Half-way up a drone's landing leg, two struts and a thinner stay have to be joined.

- Struts: two parallel carbon tubes, 20 mm outside, axes 64 mm apart. They run through, and the part is slid on from their lower ends.
- Stay: an 8 mm aluminium tube that ends here. Its axis lies midway between the struts and 12 mm outboard of their plane. Going up, it leans a further 5.5° outboard from the struts' direction.
- Load: up to 450 N along the stay, pushing down, when the whole craft rests on this leg.
- The struts must not be drilled or notched here.
- Wet grass, sun and dust.
- Yearly need: 120.

Three round holes, one of them slanted, make an awkward milling job but a simple print. At 120 a year, nylon powder printing needs no tool, and PA12 stands wet grass.

Two rings of 25 mm hold the struts, with a bar 8 mm wide between them and a boss in the middle for the stay. All are 14 mm high. The holes are 20.3 and 8.3 mm, room for printing tolerance and for glue, so the struts stay undrilled. The stay's bond covers 352 mm², which makes 1.3 MPa at 450 N.

The bar is the weak place. At the edge of the boss it bends with 225 N x 24.5 mm = 5.5 N m on 261 mm³, or 21 MPa. The stay's 12 mm offset adds about 13 MPa of twist. Together that is acceptable for PA12, but it leaves no reason to make the bar slimmer.

The part in OpenSCAD (millimetres):

```openscad
// Cross link.

$fn = 96;

PRINTED_FIT = 0.3;
LEG_LEAN = 19.5;
LEG_D = 20;
STRUT_Y = 32;
LINK_H = 14;
STAY_D = 8;
STAY_OFF = 12;
STAY_LEAN = 14;

module slot(centers, d) {
    hull()
        for (x = [-centers / 2, centers / 2])
            translate([x, 0]) circle(d = d);
}

module flat() {
    difference() {
        union() {
            for (y = [-STRUT_Y, STRUT_Y])
                translate([0, y]) circle(12.5);
            square([8, 2 * STRUT_Y], center = true);
            translate([STAY_OFF - 2, 0]) slot(4, 15);
        }
        for (y = [-STRUT_Y, STRUT_Y])
            translate([0, y]) circle(d = LEG_D + PRINTED_FIT);
    }
}

difference() {
    linear_extrude(LINK_H, center = true) flat();
    translate([STAY_OFF, 0, 0])
        rotate([0, LEG_LEAN - STAY_LEAN, 0])
            cylinder(d = STAY_D + PRINTED_FIT, h = LINK_H + 4, center = true);
}
```
